A folding outrigger arm keeps a lifting machine upright when its load is swung to one side. We need 300 a year, two on each machine.

Datum: the hinge pin's axis at the arm's mid-height. The pin is 20 mm, between two leaves 54 apart. The arm turns on it by a boss 37.8 across and 53.2 long, which is welded into the arm through the whole thickness of both walls. The arm slopes 10° down from hinge to tip and folds through 90°. The machine's side wall is 45 behind the pin, and the arm's tail must pass it.

A screw foot stands 470 out, upright when the arm is out, in a sleeve 24.8 across that goes through the arm. It pushes up with 4.5 kN. On top, a latch pivots on lugs 135 out, and its spring sits on an M5 screw 170 out. A plate with guide rollers is fixed to the tip, at 555. Expect mud and rough handling.

The foot's 4.5 kN bends the arm most beside the hinge: 4.5 × 0.45 = 2.0 kNm. A square tube of 50.8 × 4.76 mm in S355 has about 11 cm³ there, so it sees 185 MPa, about half of yield. This counts on the boss's weld. Across the pin the bare hole leaves only about 3.4 cm³, and 4.5 × 0.47 = 2.1 kNm would put about 620 MPa on it, far past yield. So the weld must go through the full 4.76 mm of both walls, to carry their load into the boss. The tube also fits between the leaves with room for a hinge boss that stands slightly proud.

Sawn tube needs only drilling, so there is no tooling. A 38 mm hole through both walls takes the hinge boss. The foot's 25 mm hole is drilled 10° off square, which sets the foot upright while the arm slopes. One M5 thread in the top wall holds the spring's screw.

The tail ends 30 mm behind the pin. Its corners then swing on a radius of 39 mm and pass the side wall by about 3 mm. The tube is 585 mm long in all.

The tail is open, and the roller plate shuts the tip, which is the low end. Muddy water would gather there and rust the tube from inside, so an 8 mm hole in the bottom wall, 540 mm out, drains it. The hole's edge stays 11 mm clear of the plate and its weld, which on the 10° slope leaves a puddle less than 2 mm deep.

The part in FreeCAD (millimetres):

```python
"""Stabiliser arm."""

import math

import FreeCAD as App
import Part
from FreeCAD import Vector

STAB_SLOPE = 10
STAB_TUBE = 50.8
STAB_WALL = 4.76
STAB_END = 555
STAB_FOOT = 470
STAB_TAIL = 30
ARM_BOSS_HOLE = 38
LATCH_AT = (135, 42)
LATCH_SPRING = 35
Z = Vector(0, 0, 1)


def rounded_bar(width, height, radius, start, length):
    bar = Part.makeBox(length, width, height, Vector(start, -width / 2, -height / 2))
    long_edges = [e for e in bar.Edges if e.BoundBox.XLength > length / 2]
    return bar.makeFillet(radius, long_edges)


def box_section(width, height, wall, start, length, corner=2):
    outer = rounded_bar(width, height, corner * wall, start, length)
    inner = rounded_bar(width - 2 * wall, height - 2 * wall, (corner - 1) * wall, start, length)
    return outer.cut(inner)


def rod(d, length, at=Vector(0, 0, 0), way=Z):
    return Part.makeCylinder(d / 2, length, at, way)


FOOT = Vector(STAB_FOOT, 0, 0)
FOOT_WAY = Vector(-math.sin(math.radians(STAB_SLOPE)), 0, math.cos(math.radians(STAB_SLOPE)))


def make_stabiliser_arm():
    p = box_section(STAB_TUBE, STAB_TUBE, STAB_WALL, -STAB_TAIL, STAB_END + STAB_TAIL)
    p = p.cut(rod(ARM_BOSS_HOLE, 60, Vector(0, 0, -30), Z))
    p = p.cut(rod(5, 10, Vector(LATCH_AT[0] + LATCH_SPRING, 0, STAB_TUBE / 2), -Z))
    p = p.cut(rod(25, 80, FOOT - FOOT_WAY * 40, FOOT_WAY))
    p = p.cut(rod(8, 10, Vector(STAB_END - 15, 0, -STAB_TUBE / 2), Z))  # drain, at the low end
    return p


result = make_stabiliser_arm()
Part.show(result)
```
